- Central frame of a six-armed cargo drone; it joins arms, legs, electronics and canopy. 60 a year.
- Datum: centre of the arm plane, z up, nose toward -y.
- Arms: six 35 mm tubes every 60° from +x, inner ends at radius 66. Each has two vertical M4 bolts at radii 85 and 135, in 6 mm metal sleeves 41.6 long; nuts go on from below.
- Legs: M4 screws from below at z -45, x ±86.5 and ±115.5, y ±47 and ±83.
- A 108 mm power board sits in the middle, entered from below. Its cover has six M3 screws at radius 73.
- Canopy: six M3 screws at radius 153 over the arms, seats at z 39.
- Electronics on the top, at z 21: a plate on four M3 screws at radius 73, 30° either side of +x and -x, and two boxes on M3 screws at x ±36, y ±112.
- Nose, on the flat at y -158.9: one M3 screw at x 0, z -8, and two screw heads that sink into the wall at x ±17, z 14. Rear light, on the flat at y 158.9: two M3 screws at x ±25, z 2. Their leads, and those of the cargo box and a satellite antenna, pass through the walls.
- Two main leads enter from below at each of x 105 and x -105.
- Loads: 97 N up at radius 705 on every arm; 255 N and up to 39 N m from a leg in landing.
- Drizzle and dust.

Six sockets, a well and dozens of screw seats in one piece suit powder printing in PA12; 60 a year would not repay a mould this large.

Lift bends each arm upward with 97 × 0.54 = 52 N m at the socket mouth, 165 mm out. That puts the body's underside in tension. The 3 mm floor is therefore closed except for the well, nut bores and lead outlets, and it thickens to 5 mm round the outlets. The top is open inside a 6 mm rim, which gives access to the electronics.

Skin of 2.5 mm and ribs of 1.8 mm form rings and spokes, with a rib along each side of every socket. Socket bores are 35.3 mm. The bolts' metal sleeves press into reamed 5.95 mm seats and take the preload, so the nylon is not crushed. Ways of 10 mm under the sockets let out loose powder and water. Under the four arms off the x axis they lie at z -37.5 and cut 0.5 mm into the floor, whose top is at z -42. At z -28 their lower edge would be at z -33, and up to 9 mm of water would stand in the rooms without a nut bore. The grooves leave 2.5 mm of floor, in line with the nut bores, which take more from it. Under the two arms on the x axis the ways of the main leads reach the floor and drain the rooms to a nut bore, so the 10 mm ways there lie at z -28. Brass inserts take the M3 and M4 screws.

The part in build123d (millimetres):

```python
"""Centre body."""

from math import cos, radians, sin, tan
from build123d import *

ARM_Z = 480  # arm axes above the floor
ARM_ANGLES = (0, 60, 120, 180, 240, 300)  # the nose points to -y
INSERT_L = {3: 5, 4: 8}
BODY_R, FACE_W = 165, 64
SIDE_R = BODY_R * cos(radians(30)) + FACE_W / 2 * sin(radians(30))
BODY_TOP, BODY_STEP, BODY_BOTTOM, BELLY_INSET = 21, -28, -45, 8
WALL, RIB, RIM_W, FLOOR_T, WELL_WALL, KEEL_T = 2.5, 1.8, 6, 3, 4, 5
RIB_INSETS = (44, 66, 90)  # the rings pass between the bores of the nuts
WELL_R, CORNER_R, CORNER_D = 60, 73, 10
SOCKET_D, SOCKET_PLAY, SOCKET_RIB_Y, CABLE_BORE = 41, 0.3, 20.5, 29
ARM_BOLT_R, ARM_BOSS_D, NUT_BORE, POWDER_WAY = (85, 135), 13, 13, 10
CRUSH_SEAT = 5.95
POST_R, POST_D = 153, 9
GROMMET_Z, GROMMET_HOLE, ARCH_W, ARCH_R = -30.5, 15, 24, 118
OUTLET_X, OUTLET_HOLE = 105, 20
PLUG_SLOT, ANTENNA_HOLE, LEAD_HOLE = (8, 14), 11, 7.5  # each way passes the plug of its lead
TEETH, TOOTH_PITCH, TOOTH_SIZE = 9, 10, (4, 5, 11)  # ribs on the belly, fore and aft
LEDGE_Z = 41
CANOPY_T = 2
POST_TOP = LEDGE_Z - CANOPY_T
NOSE_SCREW_Z = -8
NOSE_PLATE_SCREWS = ((-17, 14), (17, 14))
RADAR_AT = (-22, -12)
NOSE_SLOT_Z, NOSE_SLOT = 5, (76, 8)
NOSE_LEAD_AT = (44, 12.5)
REAR_Z = 2
REAR_SCREW_X = 25
STATUS_LEAD_X = 8
BOX_Y = 112
BOX_EAR_X = 36
PLATE_SCREW_ANGLES = (30, 150, 210, 330)
INNER_D = 35
INNER_FROM = 66
SKID_X = 259
SKID_Z = 16
SPLAY = 20
LEG_Y = 65
LEG_SCREW_X = (-20, 9)
LEG_SCREW_Y = 18
X, Y, Z = Vector(1, 0, 0), Vector(0, 1, 0), Vector(0, 0, 1)
STANDING = (Align.CENTER, Align.CENTER, Align.MIN)
SIDES = (-1, 1)


def polar(r, angle, z=0):
    return Vector(r * cos(radians(angle)), r * sin(radians(angle)), z)


def post(points, along, d, height, mode=Mode.ADD):
    """Round bosses that start at the points."""
    with Locations(*[Plane(Vector(p), z_dir=along) for p in points]):
        Cylinder(d / 2, height, align=STANDING, mode=mode)


def hole(points, along, d, depth):
    post(points, along, d, depth, Mode.SUBTRACT)


def block(xs, ys, zs, mode=Mode.ADD):
    with Locations([(sum(xs) / 2, sum(ys) / 2, sum(zs) / 2)]):
        Box(abs(xs[1] - xs[0]), abs(ys[1] - ys[0]), abs(zs[1] - zs[0]), mode=mode)


def both(size):
    return (-size, size)


def level(z):
    return Plane.XY.offset(z)


def across(y):
    """The x-z plane at y; it extrudes toward -y."""
    return Plane.XZ.offset(-y)


def outline(plane, points, radius=0):
    with BuildSketch(plane) as sketch:
        Polygon(*points, align=None)
        if radius:
            fillet(sketch.vertices(), radius)
    return sketch.sketch


def rounded(plane, size, radius, at=(0, 0)):
    with BuildSketch(plane) as sketch:
        with Locations(at):
            RectangleRounded(size[0], size[1], radius)
    return sketch.sketch


def about_x(points):
    """A half section from (diameter, x) pairs."""
    return outline(Plane.XY, [(x, d / 2) for d, x in points])


def leg_x(z):
    return SKID_X - (z - SKID_Z) * tan(radians(SPLAY))


CORNER_ANGLES = [a + 30 for a in ARM_ANGLES]
BELLY_SCREWS = [polar(CORNER_R, a) for a in CORNER_ANGLES]
PLATE_SCREWS = [polar(CORNER_R, a) for a in PLATE_SCREW_ANGLES]
CANOPY_SCREWS = [polar(POST_R, a) for a in ARM_ANGLES]
ARM_BOLTS = [polar(r, a) for a in ARM_ANGLES for r in ARM_BOLT_R]
MODULE_SCREWS = [Vector(i * BOX_EAR_X, j * BOX_Y) for j in SIDES for i in SIDES]
LEG_TOP_X = leg_x(ARM_Z + BODY_BOTTOM)
LEG_SCREWS = [Vector(x, j * LEG_SCREW_Y) for x in LEG_SCREW_X for j in SIDES]
LEG_SPOTS = [(1, -1), (1, 1), (-1, 1), (-1, -1)]
LEG_INSERTS = [Vector(i * (LEG_TOP_X + p.X), j * LEG_Y + p.Y) for i, j in LEG_SPOTS for p in LEG_SCREWS]
ANTENNA_WAY = polar(SIDE_R, 210, 8) + polar(-30, 300)


def body_plan(z, inset=0, radius=0):
    corners = [Vector(BODY_R - inset, j * (FACE_W / 2 - inset * tan(radians(15)))).rotate(Axis.Z, a) for a in ARM_ANGLES for j in SIDES]
    return outline(level(z), [(p.X, p.Y) for p in corners], radius)


def body_hull(inset, bottom, top):
    with BuildPart() as hull:
        loft([body_plan(bottom, inset + BELLY_INSET), body_plan(BODY_STEP, inset), body_plan(top, inset)], ruled=True)
    return hull.part


def body_ribs():
    """A web of rings and spokes, with a wall on each side of every socket."""
    with BuildSketch() as spokes:
        with PolarLocations(WELL_R, 6, 30):
            Rectangle(BODY_R - WELL_R, RIB, align=(Align.MIN, Align.CENTER))
        with PolarLocations(WELL_R, 6), Locations(*[(0, j * SOCKET_RIB_Y) for j in SIDES]):
            Rectangle(BODY_R - WELL_R, RIB, align=(Align.MIN, Align.CENTER))
        with Locations(*BELLY_SCREWS, *MODULE_SCREWS):
            Circle(CORNER_D / 2)
    with BuildSketch(level(BODY_BOTTOM)) as ribs:
        for inset in RIB_INSETS:
            add(body_plan(0, inset))
            add(body_plan(0, inset + RIB), mode=Mode.SUBTRACT)
        RegularPolygon(WELL_R + WELL_WALL, 6, major_radius=False, rotation=30)
        add(spokes.sketch)
        RegularPolygon(WELL_R, 6, major_radius=False, rotation=30, mode=Mode.SUBTRACT)
    return ribs.sketch


def body_cells():
    """The rooms between skin, ribs, sockets and bosses."""
    with BuildPart() as cells:
        add(body_hull(WALL, BODY_BOTTOM + FLOOR_T, BODY_TOP - WALL))
        extrude(body_plan(BODY_TOP - WALL, RIM_W), WALL)
        with BuildSketch(level(BODY_BOTTOM)):  # the floor is the arms' tension side: of these rooms, only the well goes through it
            RegularPolygon(WELL_R + 1, 6, major_radius=False, rotation=30)
        extrude(amount=FLOOR_T)
        block((WELL_R + 1, BODY_R), both(SOCKET_RIB_Y), (BODY_BOTTOM, BODY_BOTTOM + KEEL_T), Mode.SUBTRACT)  # thicker round the two outlets
        block((-WELL_R - 1, -BODY_R), both(SOCKET_RIB_Y), (BODY_BOTTOM, BODY_BOTTOM + KEEL_T), Mode.SUBTRACT)
        hole([p - Z * BODY_TOP for p in ARM_BOLTS], Z, ARM_BOSS_D, 2 * BODY_TOP)
        with Locations(*[Plane(polar(WELL_R + 1, a), z_dir=polar(1, a)) for a in ARM_ANGLES]):
            Cylinder(SOCKET_D / 2, BODY_R - WELL_R, align=STANDING, mode=Mode.SUBTRACT)
        hole([p + Z * BODY_BOTTOM for p in LEG_INSERTS], Z, 11, 12)
        hole([(0, -SIDE_R, NOSE_SCREW_Z)], Y, 9, 10)
        hole([(i * REAR_SCREW_X, SIDE_R, REAR_Z) for i in SIDES], -Y, 9, 9)
        hole([p + Z * (BODY_TOP - 6) for p in CANOPY_SCREWS], Z, POST_D, 6)
        extrude(body_ribs(), BODY_TOP - BODY_BOTTOM, mode=Mode.SUBTRACT, clean=False)
    return cells.part


def body_bores():
    """Sockets, bolt holes, seats of the inserts and ways of the cables."""
    bore = INNER_D + SOCKET_PLAY
    with BuildPart() as bores:
        for a in ARM_ANGLES:
            socket = about_x([(0, WELL_R - 1), (CABLE_BORE, WELL_R - 1), (CABLE_BORE, INNER_FROM), (bore, INNER_FROM), (bore, BODY_R - 1), (bore + 4, BODY_R + 1), (0, BODY_R + 1)])
            revolve(socket.rotate(Axis.Z, a), Axis((0, 0, 0), polar(1, a)))
            way_z = BODY_BOTTOM + FLOOR_T - 0.5 + POWDER_WAY / 2 if a % 180 else BODY_STEP  # 0.5 into the floor; on the x axis the main leads' ways drain it
            post([polar(WELL_R + WELL_WALL + 1, a, way_z)], polar(1, a), POWDER_WAY, BODY_R - RIB_INSETS[0] - WELL_R - WELL_WALL)  # lets out powder and water
        post([p + Z * BODY_BOTTOM for p in ARM_BOLTS], Z, NUT_BORE, -BODY_BOTTOM - BODY_TOP)  # room for nut and spanner
        post([p + Z * BODY_BOTTOM for p in ARM_BOLTS], Z, CRUSH_SEAT, BODY_TOP - BODY_BOTTOM)
        for i in SIDES:  # ways for the main leads
            block((i * (WELL_R + WELL_WALL), i * ARCH_R), both(ARCH_W / 2), (BODY_BOTTOM + KEEL_T, -BODY_TOP))
            post([(i * OUTLET_X, 0, BODY_BOTTOM)], Z, OUTLET_HOLE, KEEL_T)
            post([(i * (WELL_R - 1), 0, GROMMET_Z)], X * i, GROMMET_HOLE, WELL_WALL + 2)
        post([p + Z * BODY_BOTTOM for p in LEG_INSERTS], Z, 5, INSERT_L[4] + 2)
        post([p + Z * BODY_BOTTOM for p in BELLY_SCREWS], Z, 4, INSERT_L[3] + 3)
        post([p + Z * BODY_TOP for p in PLATE_SCREWS + MODULE_SCREWS] + [p + Z * POST_TOP for p in CANOPY_SCREWS], -Z, 4, INSERT_L[3] + 3)
        post([(0, -SIDE_R, NOSE_SCREW_Z)], Y, 4, INSERT_L[3] + 3)
        post([(i * REAR_SCREW_X, SIDE_R, REAR_Z) for i in SIDES], -Y, 4, INSERT_L[3] + 2)
        post([(x, -SIDE_R, z) for x, z in NOSE_PLATE_SCREWS], Y, 6, WALL + 1)  # two screw heads clock the nose
        post([(NOSE_LEAD_AT[0], -SIDE_R, NOSE_LEAD_AT[1])], Y, LEAD_HOLE, WALL + 1)
        extrude(rounded(across(-SIDE_R), NOSE_SLOT, 2.5, (0, NOSE_SLOT_Z)), -WALL - 1)
        extrude(rounded(across(-SIDE_R), PLUG_SLOT, 2, RADAR_AT), -WALL - 1)
        extrude(rounded(across(SIDE_R), PLUG_SLOT, 2, (STATUS_LEAD_X, REAR_Z)), WALL + 1)
        post([ANTENNA_WAY], polar(-1, 210), ANTENNA_HOLE, WALL + 1)
    return bores.part


cells, bores = body_cells(), body_bores()
with BuildPart() as part:
    add(body_hull(0, BODY_BOTTOM, BODY_TOP))
    post([p + Z * BODY_TOP for p in CANOPY_SCREWS], Z, POST_D, POST_TOP - BODY_TOP)
    with Locations((0, 0, BODY_BOTTOM)), GridLocations(TOOTH_PITCH, 2 * (SIDE_R - BELLY_INSET + 2), TEETH, 2):
        Box(*TOOTH_SIZE, align=STANDING)
    add(bores, mode=Mode.SUBTRACT)
    add(cells, mode=Mode.SUBTRACT, clean=False)

result = part.part
```
